The track gearbox of a window cleaning robot sits on a flat frame. This part closes it and carries the inner ends of its shafts. Datum: frame face z = 0, gears toward -z; x along the robot from mid-track; mm.

- Drive axle at x -26.4, y 0: bush Ø8 x 4, z -21.6 to -17.6; 85 N at peak.
- Wheel pin Ø3 at x -8.8, y 0, ending at z -21.2; 60 N. Its pinion ends at z -15.
- Worm along x at y 16.7, z -15.2: ball bearing Ø9 x 4, x -22.3 to -18.3; thrust 34 N both ways.
- A peg on the frame at x -20.3, y 16.7 ends at z -10.7 and keeps that bearing in its seat.
- Gears: Ø26.7 round the axle, z -10 to -3; Ø27.6 round the pin, z -17.2 to -13.2, with a recess of Ø7.6 round the pin as far as the pinion's end.
- Frame bosses, Ø6.2 at their ends, for 2.9 screws at (-40, -10), (-40.2, 12), (-30, 23.6), ending at z -18.4.
- A motor wall closes the side at x 6. Two lips on it face the ends of the cover's side walls; they start at x 5.1 on the frame and lean 3° toward +x.
- Room: x from -46.4, y from -16.5, z to -23.7.
- Holds grease, keeps out splashes.
- 400,000 a year.

Three shafts have to keep their distances under load, so cover and bearing seats are one moulding in PA6-GF30. It is a box with 1.4 mm walls and a 2 mm floor, 23.2 deep, which leaves 0.5 to the room's limit.

The bush is pressed into a boss with 0.08 of interference. At 85 N it bears on 8 x 4 mm, or 2.7 MPa. A second boss takes the pin and ends 0.2 short of the pinion.

The worm's bearing drops into a saddle that is open toward the frame, so the cover goes on over a worm that is already in place. Lips on both sides of the saddle take the thrust, and the frame's peg keeps the bearing from lifting out.

The three screw heads are sunk into towers, since there is only 0.5 mm behind the floor. Collars on the towers fit round the frame's bosses and centre the cover. The side toward the motor is left open; the core passes out through it, and its edges lean 3 degrees to meet the wall and to shut off the mould.

The model, in OpenSCAD:

```openscad
// Gear cover.

$fn = 96;
eps = 0.01;

WALL = 2;
THIN = 1.6;  // wall of the small mouldings
DRAFT = 0.6;
SHUT_OFF = 3;  // lean of the edges at which the halves of a mould shut on each other
// screws of the big size
BIG_BOSS = 6.2;
BIG_CLEAR = 3.2;
BIG_ROOM = 6.2;
SOCKET = 1.5;
BELT_PITCH = 5;  // T5 teeth
BELT_TEETH = 47;
PULLEY_TEETH = 26;
BELT_STRETCH = 0.3;
AXLE = (BELT_TEETH - PULLEY_TEETH) * BELT_PITCH / 4 + BELT_STRETCH / 2;
HOOD_L = 108;
WORM_MODULE = 0.6;
WORM_D = 7;
WHEEL_TEETH = 44;
GEAR_MODULE = 0.8;
PINION_TEETH = 12;
GEAR_TEETH = 32;
WHEEL_AT = GEAR_MODULE * (PINION_TEETH + GEAR_TEETH) / 2 - AXLE;
WORM_UP = (WORM_MODULE * WHEEL_TEETH + WORM_D) / 2;
WORM_IN = -15.2;
PINION_IN = -15;  // the pinion runs between two posts
WHEEL_POST = 7;
CASE_X = [-46, 6];
CASE_Y = [-16, 29.5];
CASE_IN = -23.2;
CASE_R = 6;
CASE_SCREWS = [[-40, -10], [-40.2, 12], [-30, 23.6]];
CASE_SCREW_IN = CASE_IN + 2.8;  // their heads are sunk in the cover
CASE_END = 5;  // where the cover's leaning ends start on the frame
CASE_WALL = 1.4;
BEARING_D = 9;
BEARING_W = 4;
BEARING_AT = 9.5;
CLIP_D = 7;
AXLE_IN = -17.4;
BUSH_D = 8;
BUSH_L = 4;
WHEEL_PIN = 3;

DRIVE = [[-AXLE, 0]];
WHEEL = [[WHEEL_AT, 0]];
BUSH_SEAT = AXLE_IN - 0.2 - BUSH_L;
BUSH_SEAT_D = BUSH_D - 0.08;  // the axle's shoulders keep the bushes in
BEARING_X = [WHEEL_AT - BEARING_AT - BEARING_W, WHEEL_AT - BEARING_AT];

inside = CASE_IN + WALL;
screw_top = CASE_SCREW_IN + WALL;

function lean(height, draft = DRAFT) = abs(height) * tan(draft);

// A bar with round ends about the points a and b.
module link(a, b, width) {
    hull()
        for (p = [a, b])
            translate(p) circle(d = width);
}

// Round posts or cored holes, d across at their end z1 and wider at z0 by the draft.
// They reach past z0 by eps, into the floor or out of the mouth.
module posts(points, z0, z1, d, draft = DRAFT) {
    h = abs(z1 - z0) + eps;
    for (p = points)
        translate([p[0], p[1], z1])
            rotate([z1 > z0 ? 180 : 0, 0, 0])
                cylinder(h = h, d1 = d, d2 = d + 2 * lean(h, draft));
}

module holes(points, z0, z1, d) {
    posts(points, z0, z1, d, 0);
}

// A chamfer at the mouth of holes that run along z, inward 1 or -1.
module lead_in(points, mouth, inward, d, size = 0.3) {
    posts(points, mouth, mouth + inward * (size + 0.1), d - 0.2, 45);
}

// The case's block from z = 0 down to z1, narrowing by the draft.
module case_block(z1, inset = 0, over = 0) {
    r = CASE_R - inset;
    hull()
        for (x = [CASE_X[0] + CASE_R, CASE_X[1] + 20 - r],
             y = [CASE_Y[0] + CASE_R, CASE_Y[1] - CASE_R])
            translate([x, y, z1])
                cylinder(h = over - z1, r1 = r - lean(z1), r2 = r + lean(over));
}

module beyond_case() {
    translate([0, HOOD_L, 0])
        rotate([90, 0, 0])
            linear_extrude(2 * HOOD_L)
                polygon([
                    [CASE_END - lean(eps, SHUT_OFF), eps],
                    [CASE_END + lean(CASE_IN - eps, SHUT_OFF), CASE_IN - eps],
                    [HOOD_L, CASE_IN - eps],
                    [HOOD_L, eps]
                ]);
}

module shell() {
    difference() {
        case_block(CASE_IN);
        case_block(inside, CASE_WALL, eps);
        beyond_case();  // the motor wall closes this side
    }
}

// Hollow posts in which a screw's head bears on the floor,
// with collars which centre the bosses that are screwed to them.
module towers() {
    posts(CASE_SCREWS, inside, screw_top, BIG_ROOM + 2 * 1.7);
    posts(CASE_SCREWS, screw_top, screw_top + SOCKET, BIG_ROOM + 2.9);
}

module tower_holes(play = 0.18) {
    posts(CASE_SCREWS, CASE_IN, CASE_SCREW_IN, BIG_ROOM);
    holes(CASE_SCREWS, CASE_IN, screw_top + eps, BIG_CLEAR);
    posts(CASE_SCREWS, screw_top + SOCKET, screw_top, BIG_BOSS + play);
    lead_in(CASE_SCREWS, screw_top + SOCKET, -1, BIG_BOSS + play, 0.5);
}

// saddle for the worm's bearing; its two lips take the thrust
module saddle() {
    y0 = WORM_UP - 3.3;
    y1 = WORM_UP + BEARING_D / 2 + THIN;
    difference() {
        translate([BEARING_X[0] - 1.5, y0, inside - eps])
            cube([BEARING_W + 3, y1 - y0, WORM_IN + 1.5 - inside + eps]);
        for (cut = [[BEARING_D + 0.02, 0.03], [CLIP_D + 0.8, 2]])
            translate([BEARING_X[0] - cut[1], 0, 0])
                rotate([90, 0, 90])
                    linear_extrude(BEARING_W + 2 * cut[1])
                        link([WORM_UP, WORM_IN], [WORM_UP, 0], cut[0]);
    }
}

module cover() {
    difference() {
        union() {
            shell();
            posts(DRIVE, inside, BUSH_SEAT + BUSH_L, BUSH_D + 3.2);
            posts(WHEEL, inside, PINION_IN - 0.2, WHEEL_POST);
            towers();
        }
        holes(DRIVE, 0, BUSH_SEAT, BUSH_SEAT_D);
        holes(WHEEL, 0, inside - 0.3, WHEEL_PIN + 0.05);
        lead_in(DRIVE, BUSH_SEAT + BUSH_L, -1, BUSH_SEAT_D);
        lead_in(WHEEL, PINION_IN - 0.2, -1, WHEEL_PIN);
        tower_holes();
    }
    saddle();
}

cover();
```
